One plain bearing is wanted for two places in a labelling machine, so that only one kind is stocked.

Place 1, both ends of four web rollers:
- aluminium tube, seat 16 mm across and 13 mm deep
- fixed 12 mm ground steel axle
- 240 rpm, up to about 24 N on each bearing
- the tube's ends must not rub on their neighbours: a spacer 1.8 mm away at one end, a washer 2 mm away at the other

Place 2, both ends of a swinging arm's pivot:
- 16 mm bore through a 46 mm aluminium post
- 12 mm steel pivot that swings 30 degrees, up to 350 N on a bearing
- a lever turns against the post's face

No oil or grease may reach the paper web. The air is dusty and at times damp. With ten in each machine, 1,500 are needed a year.

Dry running beside paper calls for a plastic bearing, and acetal takes up little water, so the fit survives damp air. The bush is turned from rod; 1,500 simple pieces a year suit a bar lathe without paying for a mould.

The body is 16.1 mm across and 12 mm long, a 0.1 mm press fit that stays inside the 13 mm seat. The bore is made at 12.25 mm because pressing closes it. If all the interference reaches the bore, 0.15 mm of clearance remains.

A flange, 19 mm across and 1.5 mm thick, forms the thrust face. It keeps the tube off its neighbours and the lever off the post.

The arm sets the load case: 350 N over 12 x 13.5 mm is 2.2 MPa, at a slow swing. On the rollers the pressure is only 0.15 MPa, at 0.15 m/s.

The model, in FreeCAD:

```python
"""Bush."""

import FreeCAD as App
import Part
from FreeCAD import Vector

AXLE_D = 12
BUSH_D = 16
BUSH_L = 12
BUSH_FLANGE = 1.5

edge = 0.4
bore_r = (AXLE_D + 0.25) / 2
bush_r = (BUSH_D + 0.1) / 2
flange_r = 19 / 2

# Half the section of the turned piece. Outer corners are chamfered by edge.
half_section = Part.makePolygon([
    Vector(bore_r + edge, 0, -BUSH_FLANGE),
    Vector(flange_r - edge, 0, -BUSH_FLANGE),
    Vector(flange_r, 0, -BUSH_FLANGE + edge),
    Vector(flange_r, 0, -edge),
    Vector(flange_r - edge, 0, 0),
    Vector(bush_r, 0, 0),
    Vector(bush_r, 0, BUSH_L - edge),
    Vector(bush_r - edge, 0, BUSH_L),
    Vector(bore_r + edge, 0, BUSH_L),
    Vector(bore_r, 0, BUSH_L - edge),
    Vector(bore_r, 0, -BUSH_FLANGE + edge),
    Vector(bore_r + edge, 0, -BUSH_FLANGE),
])

result = Part.Face(half_section).revolve(Vector(0, 0, 0), Vector(0, 0, 1), 360)
Part.show(result)
```
